Two finished cables, 9 and 3 mm thick with plugs already on, enter a plug box on a robot's arm through its end wall. They are laid in from above before the lid goes on. Seal them there against rain, 30 a year. The wall has an upright groove, open at the top, 32 mm wide, 24 deep and 3.4 across, round a 26 mm wide opening. The box's rim is level with the groove's top, and a foam gasket under the lid presses on it. From the groove's floor both cables lie 8 mm up, the thick one 7 mm to one side of the middle and the thin one 4 mm to the other. The arm moves, so the cables tug a little.

Plugs that are already fitted can't be threaded through a closed hole, so the seal has to open. I cut a plate of EPDM, 33 x 24 mm, with an 8.5 mm and a 2.5 mm hole, and slit each hole to the top edge with a knife. The cables are pressed in through the slits, and the plate is then pushed down into the groove.

The rubber is 4 mm thick in a 3.4 mm groove. That 15% squeeze seals the faces and holds the plate when a cable tugs. The top edge finishes level with the box's rim, so the lid's gasket closes the slits' top ends. With holes just as big as the cables and a plate just as wide as the groove, nothing would press the rubber together there, and rain would creep in along the cables and through the slits. So each hole is 0.5 mm smaller than its cable and the plate 1 mm wider than the groove, whose ends push the slits shut: level with the cables 22 mm of rubber is squeezed into 20 mm, and above them 33 mm into 32 mm.

Between the holes 5.5 mm of rubber remain, enough to stay in one piece when the slits are spread. EPDM stands weather and ozone. The laser cuts the plate from sheet, and a customer's different cable only means another hole size.

The part in FreeCAD (millimetres):

```python
"""Rear lead seal, drawn without its slits. x runs across the groove from its middle, y up from the box's underside, which lies 5 mm below the groove's floor, and z through the rubber."""

import FreeCAD as App
import Part
from FreeCAD import Vector

DECK_FOAM = 3
HARNESS_D = 9
FORE_H = 50
HOOD_X = (98, 168)
HOOD_RISE = 56
PLUG_BOX = (HOOD_X[1] - HOOD_X[0], 46, HOOD_RISE - FORE_H / 2 - DECK_FOAM + 1)
LEAD_SEAL = (32, 24, 4)
LEAD_Z = 13
REAR_LEADS = [(7, HARNESS_D), (-4, 3)]
HOLE_GRIP, SLIT_SQUEEZE = 0.5, 1  # each hole is so much smaller than its cable, and the plate so much wider than its groove

leads = REAR_LEADS

wide, high, t = LEAD_SEAL
wide += SLIT_SQUEEZE
seal = Part.makeBox(wide, high, t, Vector(-wide / 2, PLUG_BOX[2] - high, -t / 2))
seal = seal.makeFillet(0.5, [e for e in seal.Edges if e.BoundBox.ZLength > t / 2])
for y, d in leads:
    seal = seal.cut(Part.makeCylinder((d - HOLE_GRIP) / 2, t, Vector(y, LEAD_Z, -t / 2)))

result = seal
Part.show(result)
```
